- Closes the open end of a drilled duct in a 316L gas block, for good and leak-tight.
- The duct is 5 mm across. Measured from the block's end face, the first cross port is centred 14 mm in and is 4.6 mm across.
- Water vapour and argon pass at up to 200 °C, mostly under vacuum. Argon enters by that cross port and should leave no pocket of stale vapour behind it.
- Nothing may stand out from the end face.
- Atmospheric pressure is the only steady load.
- One block a machine, 20 machines a year.

Stale vapour decides the length. The cross port's near edge lies 14 − 2.3 = 11.7 mm from the end face. A plug 10 mm long, set flush, fills the duct to within 1.7 mm of it and does not cover the port.

The load is trivial: 0.1 MPa on a 5 mm duct is 2 N. A thread or an O-ring would trap gas, so the plug is welded round its outer end. It is turned from 316L bar, to match the block.

At 4.95 mm across it slides in with 0.05 mm of play, close enough for a weld without filler. Only the inner end has a 0.4 mm chamfer, which leads the plug in. The outer edge is left square, only deburred: the same chamfer there would open the joint to 0.4 mm or more at the face, just where the weld runs, and that is too wide to fuse reliably without filler. So the chamfered end goes in first.

The part in build123d (millimetres):

```python
"""Manifold plug."""

from functools import cache
from build123d import *

ORIGIN = (0, 0, 0)
ON_BASE = (Align.CENTER, Align.CENTER, Align.MIN)
WATER_DUCT = 5


def boss(d, zs, *places, mode=Mode.ADD):
    """A cylinder between two heights, on the z axis of each place."""
    with Locations(*[(place if isinstance(place, Location) else Pos(*place)) * Pos(0, 0, min(zs)) for place in places or [ORIGIN]]):
        Cylinder(d / 2, abs(zs[1] - zs[0]), align=ON_BASE, mode=mode)


@cache
def make_pin(d, length):
    with BuildPart() as pin:
        boss(d, (0, length))
        chamfer(pin.edges().filter_by(GeomType.CIRCLE).sort_by(Axis.Z)[-1], 0.4)  # the inner end; the outer edge, at z = 0, stays square for the weld
    return pin.part


result = make_pin(WATER_DUCT - 0.05, 10)
```
